- Closes the outer race of a crossed roller bearing and holds the output seal of a robot gearbox.
- 3,000 are needed a year.
- Heights are from the joint with the rear ring, toward the output.
- Rear ring: 62 across, with a 48.49 spigot 1.8 high. A 3 mm dowel stands 3 mm proud at 36° on a 56 circle.
- Fifteen M3 cap screws, heads 5.5 across, pull this piece down on the same circle: at every 72° and 18° either side.
- Rollers: 3 x 2.8 on a 42.5 circle at height 1.9, alternately at 45°.
- Hub: 42 across up to height 4.2, then a 38 track; its end face is at height 10 and must stand proud.
- Shaft seal: 38 x 47 x 4.
- Loads through the rollers: 64 Nm tilting, 757 N across, 1,130 N along.
- Must pass a 63 bore.

All fifteen screws only pass through, so there are no threads to protect. I can turn this ring from 100Cr6 tube, harden it right through and grind it, with no selective hardening.

A 48.5 recess, 2 deep, drops over the rear ring's spigot and leaves 0.2 mm under it, so the flat faces close first. The 45° race flank starts at that recess. An open rebate, 0.75 deep, holds a 1 mm O-ring.

The seal sits on a ledge at height 4.5, 0.3 above the hub's shoulder. Its collar is 47 inside and 50 outside. That leaves 0.25 mm between collar and screw heads. The collar ends at height 9, so the seal lies 0.5 mm below its rim and the hub still stands 1 mm proud. A short taper leads the seal in. The screws bear on a face at height 5. The dowel pocket is 3.2 deep for 3 mm of pin.

The model, in OpenSCAD:

```openscad
// Front ring. Front half of the outer race, with the collar that holds the lip seal.

$fn = 96;
eps = 0.01;
ARC_STEPS = 8; // facets in a rounded corner

EDGE = 0.3; // radius in the corner of the O-ring's rebate
FINE_EDGE = 0.2;
BIG_EDGE = 0.5;
CORNER = 0.4; // radius at the foot of a shoulder
LEAD_SLOPE = tan(20); // of the cone that leads the lip seal in
DRILL_POINT = 140;
CLEARANCE = 3.4;
BARREL_D = 62;
RING_SPIGOT_D = 48.5;
SEAM_Z = 27;
SCREW_FACE_Z = 32;
COLLAR_Z = 36;
COLLAR_D = 50;
// the rear ring's spigot centres the front ring, and stops this far short of the recess's floor
RACE_SPIGOT_H = 1.8;
RACE_GAP = 0.2;
RACE_Z = SEAM_Z + RACE_SPIGOT_H + RACE_GAP / 2;
ROLLER_CIRCLE = 42.5;
ROLLER_D = 3;
RACE_HALF = ROLLER_D / sqrt(2); // from a roller's centre to the apex of a V
RACE_END_R = ROLLER_CIRCLE / 2 + RACE_HALF - RACE_GAP / 2; // where the outer flanks end, at the gap between the rings
RING_BORE = ROLLER_CIRCLE + 0.5;
RACE_MOUTH = RACE_HALF - (RING_BORE - ROLLER_CIRCLE) / 2; // half the width of a V where it opens
JOINT_GROOVE_W = 1.3;
JOINT_GROOVE_DEPTH = 0.75;
SCREW_CIRCLE = 56;
SCREW_GROUPS = 5;
SCREW_STEP = 18;
RING_SCREW_ANGLES = [for (k = [0 : SCREW_GROUPS - 1]) 360 / SCREW_GROUPS * k];
HOUSING_SCREW_ANGLES = [for (a = RING_SCREW_ANGLES, side = [-1, 1]) a + side * SCREW_STEP];
DOWEL_ANGLE = 2 * SCREW_STEP;
DOWEL_HOLE = 3.1;
DOWEL_SINK = 3.7;
FRONT_RING_POCKET = 3.2;
SEAL_D = 47;
SEAL_Z = 31.5;

function unit(v) = v / norm(v);

function polar(radius, angle) = [radius * cos(angle), radius * sin(angle)];

// Points of an arc of the given radius that rounds a corner, between the directions back and on.
function rounded(here, back, on, radius) =
    let (
        angle = acos(back * on),
        centre = here + unit(back + on) * radius / sin(angle / 2),
        first = here + back * radius / tan(angle / 2) - centre,
        start = atan2(first[1], first[0]),
        turn = sign(cross(on, back)) * (180 - angle)
    )
    [for (i = [0 : ARC_STEPS]) centre + polar(radius, start + turn * i / ARC_STEPS)];

// Spells out corners [r, z], [r, z, "c", chamfer] or [r, z, "r", radius] as points.
function outline(corners) =
    let (n = len(corners), at = [for (c = corners) [c[0], c[1]]])
    [for (k = [0 : n - 1])
        let (
            c = corners[k],
            here = at[k],
            back = unit(at[(k + n - 1) % n] - here),
            on = unit(at[(k + 1) % n] - here)
        )
        each len(c) == 2 ? [here]
            : c[2] == "c" ? [here + back * c[3], here + on * c[3]]
            : rounded(here, back, on, c[3])];

// A drilled hole that goes down from z = 0.
module blind_hole(d, depth) {
    tip = d / 2 / tan(DRILL_POINT / 2);
    rotate_extrude()
        polygon([[0, eps], [d / 2, eps], [d / 2, -depth], [0, -depth - tip]]);
}

// A 90 degree cone that goes down from z = 0.
module countersink(mouth_d) {
    translate([0, 0, -mouth_d / 2])
        cylinder(h = mouth_d / 2 + eps, r1 = 0, r2 = mouth_d / 2 + eps);
}

JOINT_GROOVE_R = RING_SPIGOT_D / 2 + JOINT_GROOVE_W;
JOINT_REBATE = [
    [RING_SPIGOT_D / 2, JOINT_GROOVE_DEPTH, "c", FINE_EDGE],
    [JOINT_GROOVE_R, JOINT_GROOVE_DEPTH, "r", EDGE],
];
FRONT_RING_T = SCREW_FACE_Z - SEAM_Z;
FRONT_RING_H = COLLAR_Z - SEAM_Z;
SEAL_SEAT = SEAL_Z - SEAM_Z;
FRONT_RECESS = RACE_SPIGOT_H + RACE_GAP;
FRONT_RING_FLANK = [
    [RING_BORE / 2, RACE_Z - SEAM_Z + RACE_MOUTH],
    [RACE_END_R, FRONT_RECESS],
];
FRONT_RING_SECTION = [
    [JOINT_GROOVE_R, 0],
    [BARREL_D / 2, 0, "c", FINE_EDGE],
    [BARREL_D / 2, FRONT_RING_T, "c", BIG_EDGE],
    [COLLAR_D / 2, FRONT_RING_T, "r", FINE_EDGE],
    [COLLAR_D / 2, FRONT_RING_H, "c", FINE_EDGE],
    [SEAL_D / 2 + FINE_EDGE, FRONT_RING_H],
    [SEAL_D / 2, FRONT_RING_H - FINE_EDGE / LEAD_SLOPE],
    [SEAL_D / 2, SEAL_SEAT, "r", CORNER],
    [RING_BORE / 2, SEAL_SEAT],
    each FRONT_RING_FLANK,
    [RING_SPIGOT_D / 2, FRONT_RECESS, "r", CORNER],
    each JOINT_REBATE,
];

difference() {
    rotate_extrude($fn = 240)
        polygon(outline(FRONT_RING_SECTION));

    for (a = concat(RING_SCREW_ANGLES, HOUSING_SCREW_ANGLES))
        translate(concat(polar(SCREW_CIRCLE / 2, a), -1))
            cylinder(h = FRONT_RING_T + 2, d = CLEARANCE);

    translate(polar(SCREW_CIRCLE / 2, DOWEL_ANGLE))
        rotate([180, 0, 0]) {
            blind_hole(DOWEL_HOLE, FRONT_RING_POCKET);
            countersink(DOWEL_SINK);
        }
}
```
